- Small pinion of a servo's first compound gear; it also carries that gear's large wheel.
- Datum: the face where the wheel seats, z 0, pinion teeth upward.
- Turns freely on a fixed, hardened 2 mm h6 pin at up to 2,700 rpm, greased.
- Large wheel: acetal, 1.4 mm thick, bore 3.3 mm, below the datum.
- Drives a wheel of 50 teeth, module 0.3, 20° pressure angle, shift −0.3, at 9.6 mm centres, teeth from z 0.4 to 1.9. Ratio 50:14.
- Runs on a case boss at z −1.5. Another gear turns separately on the same pin from z 2.3; the stack has 0.25 mm of end play.
- Stall torque 0.027 N m.
- Yearly need: 10,000.

Fourteen teeth with a shift of +0.3 keep the 9.6 mm centres and thicken the small pinion's roots. The stalled tooth force is 0.027 N m / 2.1 mm = 13 N, which brass C360 carries. Brass also runs on the hardened pin without a bush.

The teeth are 2.3 mm long and overlap the driven wheel by 0.4 mm at each end, so end play never shortens the contact.

Below them a knurled stem, 3.38 mm over its crests, presses into the 3.3 mm acetal bore. It is thinner than the tooth roots, 3.63 mm, which leaves a shoulder to seat the wheel. At 1.5 mm long it passes 0.1 mm beyond the wheel, so metal runs on the boss.

The 2.03 mm bore guides over 3.65 mm of the 3.8 mm length; the chamfer at the stem's end takes the rest. The piece is turned from bar and then hobbed.

The model, in FreeCAD:

```python
"""First pinion, drawn the other way up from the brief: z 0 is the free end of the teeth, the wheel seats at z 2.3 and the stem points upward."""

import math
import FreeCAD as App
import Part
from FreeCAD import Vector

FIRST_PINION = (0.3, 14, 0.3, 0.04)  # module, count, shift, backlash
PRESSURE_ANGLE = 20


def tip_d(teeth):
    module, count, shift, backlash = teeth
    return module * (count + 2 + 2 * shift)


PIN_REAMED = 2.03
LEAD_IN = 0.3
FIRST_STEM = 1.5
FIRST_PINION_FACE = 2.3
FIRST_STEM_D = 3.38
STEM_CHAMFER = 0.15


def tan(degrees):
    return math.tan(math.radians(degrees))


def polar(radius, degrees):
    return Vector(radius * math.cos(math.radians(degrees)), radius * math.sin(math.radians(degrees)), 0)


def peg(d, root, tip, taper=0):
    """A round boss, or the cutter for a hole: d across at its tip, and wider toward its root if it has a taper."""
    length = abs(tip - root)
    radii = (d / 2 + length * tan(taper), d / 2)
    bottom = Vector(0, 0, min(root, tip))
    if taper:
        return Part.makeCone(*(radii if tip > root else radii[::-1]), length, bottom)
    return Part.makeCylinder(d / 2, length, bottom)


def socket(part, d, mouth, floor, lead_in=LEAD_IN):
    """A plain seat with a chamfer at its mouth."""
    part = part.cut(peg(d, mouth, floor))
    return part.cut(peg(d, mouth, mouth + math.copysign(lead_in, floor - mouth), 45))


def gear_outline(teeth):
    """Involute spur teeth; the first points along +x."""
    module, count, shift, backlash = teeth
    pitch = module * count / 2
    base, root, tip = pitch * math.cos(math.radians(PRESSURE_ANGLE)), pitch - module * (1.25 - shift), tip_d(teeth) / 2
    thickness = module * (math.pi / 2 + 2 * shift * tan(PRESSURE_ANGLE)) - backlash

    def involute(radius):
        angle = math.acos(min(base / radius, 1))
        return math.tan(angle) - angle

    def flank(radius, middle, side):
        return polar(radius, middle + side * math.degrees(thickness / (2 * pitch) + involute(pitch) - involute(radius)))

    foot = base if base > root + 0.05 else root
    radii = (foot, (foot + tip) / 2, tip)
    edges = []
    for k in range(count):
        middle = 360 * k / count
        if foot > root:
            edges.append(Part.LineSegment(flank(root, middle, -1), flank(foot, middle, -1)).toShape())
        edges.append(Part.Arc(*[flank(radius, middle, -1) for radius in radii]).toShape())
        edges.append(Part.LineSegment(flank(tip, middle, -1), flank(tip, middle, 1)).toShape())
        edges.append(Part.Arc(*[flank(radius, middle, 1) for radius in reversed(radii)]).toShape())
        if foot > root:
            edges.append(Part.LineSegment(flank(foot, middle, 1), flank(root, middle, 1)).toShape())
        edges.append(Part.LineSegment(flank(root, middle, 1), flank(root, 360 * (k + 1) / count, -1)).toShape())
    return Part.Face(Part.Wire(edges))


def edges_at(part, height):
    return [e for e in part.Edges if abs(e.BoundBox.ZMin - height) < 1e-4 and abs(e.BoundBox.ZMax - height) < 1e-4]


teeth = FIRST_PINION
face = FIRST_PINION_FACE
stem = FIRST_STEM
stem_d = FIRST_STEM_D

pinion = peg(stem_d, face, face + stem)
pinion = pinion.makeChamfer(STEM_CHAMFER, edges_at(pinion, face + stem))
pinion = pinion.fuse(gear_outline(teeth).extrude(Vector(0, 0, face))).removeSplitter()
pinion = socket(pinion, PIN_REAMED, face + stem, 0, STEM_CHAMFER)

result = pinion
Part.show(result)
```
